A motor controller sits in a plastic box on a drone's arm, under the propeller. Its lid must close the box and get rid of the heat. Heights are from the arm's axis, x and y from the box's middle.

- Box rim: about 104 x 44 mm, at z = 44. A 1 mm gasket, 105.5 x 45.4 mm, lies on it and is to be squeezed to 0.8 mm. The box takes 2.2 mm screws at x = ±49, y = ±18.
- Transistors: their tops lie at z = 41.9, in a field 26 x 32 mm centred at x = 15. A soft thermal pad, 1.5 mm thick, covers them and needs 20% squeeze. Take 3% of 777 W, or 23 W, as the heat in hover.
- Capacitors: keep x = -38 to -5, y = ±14.5 free up to z = 54.
- The propeller passes at z = 89; stay 20 mm below it.
- Rain and spray; 8,000 a year.

Heat has to leave through the lid, so it is aluminium. With fins, a hump and a land on one part and 8,000 to make, die casting in A380 is the natural process.

The sealing face is drawn at z = 44.8, with the gasket squeezed to 0.8 mm. No hard stop holds the lid at that height: the tightness of the four screws sets it, and with it the squeeze of the thermal pad. The torque that leaves 0.8 mm at the rim still has to be found by trial. Over the transistors a land of 27 x 33 mm comes down to z = 43.1. That leaves 1.2 mm for the 1.5 mm pad, the 20% asked for.

Nine fins run along the arm on a 2.2 mm plate. They are 1.9 mm thick at the root and stand at 3.9 mm pitch, with 2 degrees of draft so that they leave the die. They stand about 7 mm high, and the propeller's downwash blows between them. Their temperature still has to be measured.

A hollow hump clears the capacitors up to z = 55. Its top at z = 57 is the lid's highest point, 32 mm under the propeller. Paint protects the casting from spray.

The model, in FreeCAD:

```python
"""Controller lid."""

import math
import FreeCAD as App
import Part
from FreeCAD import Vector

CAST_DRAFT = 2
CLEAR = {2.2: 2.5, 2.9: 3.3, 3: 3.4, 4: 4.5, 5: 5.5}  # clearance holes by screw
ESC_L = 107
ESC_W = 45.6
LID_Z, LID_T, FIN_TOP, FINS, FIN_PITCH = 44.8, 2.2, 57, 9, 3.9
LID = (ESC_L - 1.5, ESC_W - 0.2, 3)
HUMP_X, HUMP_L, HUMP_W = -21.5, 38, 34
LID_SCREWS = [(x, y) for x in (-49, 49) for y in (-18, 18)]
ESC_BOARD_Z = 38
BOARD_T = 1.6
FET_X, FET_PAD, FET_H, PAD_T = 15, (26, 32), 2.3, 1.5


def lean(length, angle):
    return length * math.tan(math.radians(angle))


def oblong(w, h, r=0, x=0, y=0, z=0):
    """A rectangular wire about (x, y) at height z, with its corners rounded."""
    x0, x1, y0, y1 = x - w / 2, x + w / 2, y - h / 2, y + h / 2
    if not r:
        corners = [Vector(x0, y0, z), Vector(x1, y0, z), Vector(x1, y1, z), Vector(x0, y1, z)]
        return Part.makePolygon(corners + corners[:1])
    up = Vector(0, 0, 1)
    return Part.Wire([
        Part.makeLine(Vector(x0 + r, y0, z), Vector(x1 - r, y0, z)),
        Part.makeCircle(r, Vector(x1 - r, y0 + r, z), up, 270, 360),
        Part.makeLine(Vector(x1, y0 + r, z), Vector(x1, y1 - r, z)),
        Part.makeCircle(r, Vector(x1 - r, y1 - r, z), up, 0, 90),
        Part.makeLine(Vector(x1 - r, y1, z), Vector(x0 + r, y1, z)),
        Part.makeCircle(r, Vector(x0 + r, y1 - r, z), up, 90, 180),
        Part.makeLine(Vector(x0, y1 - r, z), Vector(x0, y0 + r, z)),
        Part.makeCircle(r, Vector(x0 + r, y0 + r, z), up, 180, 270),
    ])


def pad(w, h, r, x, y, start, end, draft):
    """A rectangular block from one level to another; it narrows by the draft on its way."""
    inset = lean(abs(end - start), draft)
    first = oblong(w, h, r, x, y, start)
    last = oblong(w - 2 * inset, h - 2 * inset, r - inset if r else 0, x, y, end)
    return Part.makeLoft([first, last], True, True)


def bore(d, start, end, draft, x, y):
    """A round hole, going down; it widens by the draft on its way."""
    depth = start - end
    return Part.makeCone(d / 2 + lean(depth, draft), d / 2, depth, Vector(x, y, end))


top = LID_Z + LID_T
fins = [
    pad(ESC_L - 17, 1.9, 0, 0, (k - (FINS - 1) / 2) * FIN_PITCH, top - 0.5, FIN_TOP, CAST_DRAFT)
    for k in range(FINS)
]
crest = [(-ESC_L / 2 + 6, top), (HUMP_X - HUMP_L / 2, FIN_TOP - 1), (0, FIN_TOP - 3), (ESC_L / 2 - 15, FIN_TOP - 3), (ESC_L / 2 - 6, top)]
points = [Vector(x, -ESC_W, z) for x, z in crest + [(ESC_L / 2, 70), (-ESC_L / 2, 70)]]
above = Part.Face(Part.makePolygon(points + points[:1])).extrude(Vector(0, 2 * ESC_W, 0))
fins = [fin.cut(above) for fin in fins]

lid = pad(*LID, 0, 0, LID_Z, top, CAST_DRAFT)
lid = lid.multiFuse(fins).removeSplitter()
lid = lid.fuse(pad(HUMP_L + 2, HUMP_W + 2, 3, HUMP_X, 0, top, FIN_TOP, 6)).removeSplitter()  # hump over the capacitors
lid = lid.cut(pad(HUMP_L - 2, HUMP_W - 2, 2.5, HUMP_X, 0, LID_Z, FIN_TOP - 2, 6))
land_z = ESC_BOARD_Z + BOARD_T + FET_H + 0.8 * PAD_T
lid = lid.fuse(pad(FET_PAD[0] + 1, FET_PAD[1] + 1, 2, FET_X, 0, LID_Z, land_z, 5))  # this land squeezes the pad on the transistors
for x, y in LID_SCREWS:
    lid = lid.cut(bore(CLEAR[2.2] + 0.1, top, LID_Z, 4, x, y))

result = lid.removeSplitter()
Part.show(result)
```
